- Takes a pallet's push and passes it down to a shock absorber. Datum: pivot axis, lever upright; pallets move toward +x.
- Pivot: 10 mm pin between cheeks 20.2 apart. A torsion spring, 14.4 across, sits on it and needs 8 of width.
- Roller pin: 8 mm at x = -5, z = 40. A 20 mm roller on each side starts at y = ±10.
- Absorber: flat 8 mm plunger on the line x = 21. Its end is at z = -4.6 when upright and 4.3 at 24° lean. The 25 mm dial's top, z = -6, is the upright stop.
- Tipped 90° toward -x, it rests on a floor at z = -13, and the dial must lift out past it.
- Latch pin: M4 stud at x = 26.5, z = 0, on the -y side.
- Lever sensor: M8 proximity switch at x = 0, z = 16.5, on the -y side. It faces a raised target when the lever is upright.
- 1,000 N blow at the rollers, 1,870 N at the plunger.
- 3,000 a year.

The hard spot is where the tail meets the plunger. A milled crown of 12 mm radius keeps a line contact on the flat end at every lean, at an estimated 820 to 1,000 MPa. Unhardened ductile iron cannot carry that: even grade 600-3, with a yield strength of 370 MPa, starts to yield under a line contact at about 1.7 times that, 630 MPa, and would be 30 to 60% over. So the lever is cast in 600-3, and its crown is induction hardened to at least 50 HRC, 1 mm deep. A contact of 1,000 MPa needs a yield strength of 1,000 / 1.7 = 590 MPa; so hard a skin has over 1,000 MPa, and the stress peaks only 0.2 mm down. Wear there still needs a test.

The latch pin's thread comes within 2.4 mm of the milled face, so its hole is drilled and tapped after the hardening. Zinc plating can leave hydrogen in the hard skin, which may crack it, so the lever is baked straight after plating.

The lever is sand cast, parted down its middle. Its bosses are faced to 19.9 mm, and the holes are reamed. An 8 mm slot for the spring leaves two webs, 11.9 mm wide together at the pivot. The 2,120 N pin load gives 18 MPa there, so no bushes are fitted.

The plunger's push pulls the corner between hub and tail open, so the hub has a 2 mm cast fillet all round.

The hub has a flat 8.5 mm below the pivot. With the lever tipped, the dial's rim passes the webs 9.2 mm from the pivot, so the full 9.5 mm hub would foul it. The front edge is straight at 13 mm and lies on the floor.

The part in CadQuery (millimetres):

```python
"""Lever."""

import math
import cadquery as cq

EASE = 0.3
DRAFT = 1.2  # degrees, on castings and mouldings
PIVOT_H = 25
PIVOT_D = 10
FLOOR_H = 12
IRON_STOCK = 1.6
EAR_RISE = 16.5
SWING = 24
ROLLER_AT, LOCK_PIN_AT = (-5, 40), (26.5, 0)
HUB_R, BOSS_R, LEVER_HALF, WEB_HALF = 9.5, 8.2, 9.95, 7.5
HUB_FILLET = 2  # cast all round the hub's root, which the plunger's push on the tail pulls open
SPOT_R = HUB_R + HUB_FILLET  # the bosses are faced this far out, so that no casting's fillet rubs on a cheek
HUB_FLAT = 8.5  # leaves 3.5 of eye under the pin, and lets the absorber's dial past the tipped lever with 0.6 to spare
LEVER_FRONT = FLOOR_H - PIVOT_H
LEVER_SIDE = [(-5, -4, 2), (LEVER_FRONT, 3.4, 2), (LEVER_FRONT, 41, 2), (-4, 46, 2), (1.8, 43.8, 2), (8.7, 26.1, 10),
              (26.3, 9.3, 25), (34, -2.4, 3), (34, -7.8, 1.5), (29.7, -7.8, 2), (7, -2.2, 2)]
LEVER_PLAN = [(-40, -WEB_HALF, 0), (8, -WEB_HALF, 20), (20, -9.2, 10), (28, -9.2, 2), (37, -2, 0),
              (37, 2, 0), (26.5, 12.5, 3), (20, 12.5, 8), (8, WEB_HALF, 20), (-40, WEB_HALF, 0)]  # from above, at rest
# Ductile iron 600-3; the crown is induction hardened to at least 50 HRC, 1 mm deep, before the latch pin's hole is drilled
CROWN_AT, CROWN_R, CROWN_ARC, PAD_CUTTER = (23.5, 7.4), 12, (-125, -80), 7.938
LIP_X, LIP_Z = 29, -6  # the tail's end, which lands on the absorber's case
SLOT_W, SLOT_CUTTER, SLOT_CENTRE, SLOT_FRONT = 8, 80, (-28, -9), -8
SPLIT_W, SPLIT_Z = 4, 30  # slit between the roller bosses: sawn parallel
ARC_RIB_R, ARC_RIB_W, RIB_H, TARGET_R = 21.3, 4, 1.5, 5
ROLLER_PIN_D = 8
LOCK_M, LOCK_DRILL, LOCK_THREAD, LOCK_DEPTH = 4, 3.3, 9, 11.5
LOCK_BODY_D = 6.2


def turned(point, angle):
    """A point of a side view, turned anticlockwise about the origin."""
    c, s = math.cos(math.radians(angle)), math.sin(math.radians(angle))
    return point[0] * c - point[1] * s, point[0] * s + point[1] * c


def outline(points):
    """A closed sketch through corners (x, y, radius)."""
    corners = [(x, y) for x, y, _ in points]
    sketch = cq.Sketch().polygon(corners + corners[:1])
    for x, y, radius in points:
        if radius:
            sketch = sketch.vertices(cq.selectors.NearestToPointSelector((x, y, 0))).fillet(radius).reset()
    return sketch


def slot(workplane, centre, end, width):
    """A straight slot, given by its centre and the centre of one round end."""
    dx, dy = end[0] - centre[0], end[1] - centre[1]
    length = 2 * math.hypot(dx, dy) + width
    return workplane.moveTo(*centre).slot2D(length, width, math.degrees(math.atan2(dy, dx)))


def arc_slot(workplane, radius, start, end, width):
    """A slot with round ends, along an arc about the workplane's origin."""
    middle = (start + end) / 2
    outer, inner = radius + width / 2, radius - width / 2
    return (
        workplane.moveTo(*turned((outer, 0), start))
        .threePointArc(turned((outer, 0), middle), turned((outer, 0), end))
        .threePointArc(turned((radius, width / 2), end), turned((inner, 0), end))
        .threePointArc(turned((inner, 0), middle), turned((inner, 0), start))
        .threePointArc(turned((radius, -width / 2), start), turned((outer, 0), start))
        .close()
    )


def creases(part, least=12):
    """The edges of a solid at which its faces meet at an angle."""
    found = []
    for edge in part.edges().vals():
        pair = edge.ancestors(part.val(), "Face").Faces()
        if len(pair) == 2:
            a, b = (face.normalAt(edge.positionAt(0.5)) for face in pair)
            if a.cross(b).Length > math.sin(math.radians(least)):
                found.append(edge)
    return found


def lever_boss(radius, half):
    """A boss across the lever, with draft to both sides of the parting."""
    end = radius - half * math.tan(math.radians(DRAFT))
    return (
        cq.Workplane("XY")
        .polyline([(0, -half), (end, -half), (radius, 0), (end, half), (0, half)])
        .close()
        .revolve(360, (0, 0, 0), (0, 1, 0))
    )


def at_hub_root(edge):
    """Whether an edge runs where the hub's flank meets the rest of the lever."""
    points = [edge.positionAt(t) for t in (0, 0.5, 1)]
    slope = math.tan(math.radians(DRAFT))
    return abs(points[1].y) > 0.01 and all(
        abs(p.y) < LEVER_HALF and abs(math.hypot(p.x, p.z) - HUB_R + abs(p.y) * slope) < 0.01 for p in points
    )


def lever_casting():
    """The lever as it leaves the sand, which parts at y = 0."""
    half, sunk = LEVER_HALF + IRON_STOCK, 0.3
    casting = (
        cq.Workplane("XZ")
        .placeSketch(outline(LEVER_SIDE))
        .extrude(14, taper=DRAFT)
        .mirror("XZ", union=True)
    )
    plan = (
        cq.Workplane("XY", origin=(0, 0, -60))
        .placeSketch(outline(LEVER_PLAN))
        .extrude(120)
        .rotate((0, 0, 0), (0, 1, 0), SWING)
    )
    casting = casting.intersect(plan)
    casting = casting.newObject(creases(casting)).fillet(0.8)
    casting = casting.union(lever_boss(HUB_R, half))
    casting = casting.edges().filter(at_hub_root).fillet(HUB_FILLET)
    casting = casting.union(lever_boss(BOSS_R, half).translate((ROLLER_AT[0], 0, ROLLER_AT[1])))

    web = cq.Workplane("XZ", origin=(0, sunk - WEB_HALF, 0))
    # curved rib
    rib = arc_slot(web, ARC_RIB_R, 12, 90, ARC_RIB_W).extrude(RIB_H + sunk, taper=30)
    x = LEVER_FRONT + 1.2  # gusset under the roller boss
    gusset = web.moveTo(x + 1.6, 26.5).rect(3.2, 21).extrude(2.6, taper=12)
    ramp = cq.Workplane(cq.Plane((0, -WEB_HALF, 17), (1, 0, 0), (0, 7, 1))).rect(60, 60).extrude(20)
    gusset = gusset.intersect(ramp)
    for piece in (rib, gusset):
        casting = casting.union(piece).union(piece.mirror("XZ"))
    # short rib from the curved one to the back
    casting = casting.union(slot(web, (3, 23.6), (-0.5, 23), 2.6).extrude(RIB_H - sunk, taper=30))
    # target of the lever sensor
    casting = casting.union(web.moveTo(0, EAR_RISE).circle(TARGET_R).extrude(RIB_H, taper=30))
    # seat of the lock pin
    seat = web.moveTo(*LOCK_PIN_AT).circle(LOCK_BODY_D / 2 + 0.7).extrude(half - WEB_HALF + sunk, taper=6)
    return casting.union(seat)


def pad_track():
    """The cut under the tail: along the crown, then along the lip."""
    radius = CROWN_R + PAD_CUTTER / 2
    track = arc_slot(
        cq.Workplane("XZ", origin=(CROWN_AT[0], 15, CROWN_AT[1])), radius, *CROWN_ARC, PAD_CUTTER
    ).extrude(30)
    dx, dz = turned((radius, 0), CROWN_ARC[1])
    corners = [(CROWN_AT[0] + dx, CROWN_AT[1] + dz)]
    corners += [(x, LIP_Z - PAD_CUTTER / 2) for x in (LIP_X, LIP_X + 11)]
    for a, b in zip(corners, corners[1:]):
        middle = ((a[0] + b[0]) / 2, (a[1] + b[1]) / 2)
        track = track.union(slot(cq.Workplane("XZ", origin=(0, 15, 0)), middle, b, PAD_CUTTER).extrude(30))
    return track


lever = lever_casting()
for side in (1, -1):  # faces of the bosses
    spots = [(0, 0), ROLLER_AT] + [LOCK_PIN_AT] * (side > 0)
    lever = lever.cut(
        cq.Workplane("XZ", origin=(0, -side * LEVER_HALF, 0)).pushPoints(spots).circle(SPOT_R).extrude(side * 5)
    )
lever = lever.cut(pad_track())
lever = lever.cut(
    cq.Workplane("XZ", origin=(0, 15, 0)).moveTo(0, -HUB_FLAT - HUB_R / 2).rect(2 * HUB_R, HUB_R).extrude(30)
)

# room for the spring between the webs
lever = lever.cut(
    cq.Workplane("XZ", origin=(0, SLOT_W / 2, 0)).moveTo(*SLOT_CENTRE).circle(SLOT_CUTTER / 2).extrude(SLOT_W)
)
lever = lever.cut(
    cq.Workplane("XZ", origin=(0, SLOT_W / 2, 0)).moveTo(SLOT_FRONT - 5, 55 / 2).rect(10, 55).extrude(SLOT_W)
)
lever = lever.cut(
    cq.Workplane("XY", origin=(0, 0, SPLIT_Z)).box(40, SPLIT_W, 25, centered=(True, True, False))
)

# pin holes, countersunk and drilled from both sides
for (x, z), d in (((0, 0), PIVOT_D), (ROLLER_AT, ROLLER_PIN_D)):
    for side in (1, -1):
        face = cq.Workplane(cq.Plane((x, side * LEVER_HALF, z), (1, 0, 0), (0, side, 0)))
        lever = lever.copyWorkplane(face).cskHole(d, d + 2 * EASE, 90, LEVER_HALF)

# threaded hole of the lock pin, with its countersink and drill point
lock_hole = (
    cq.Workplane("XY", origin=(LOCK_PIN_AT[0], -LEVER_HALF, LOCK_PIN_AT[1]))
    .polyline([
        (0, 0),
        (LOCK_M / 2 + EASE, 0),
        (LOCK_M / 2, EASE),
        (LOCK_M / 2, LOCK_THREAD),
        (LOCK_DRILL / 2, LOCK_THREAD),
        (LOCK_DRILL / 2, LOCK_DEPTH),
        (0, LOCK_DEPTH + LOCK_DRILL / 2 / math.tan(math.radians(70))),
    ])
    .close()
    .revolve(360, (0, 0, 0), (0, 1, 0))
)

result = lever.cut(lock_hole)
```
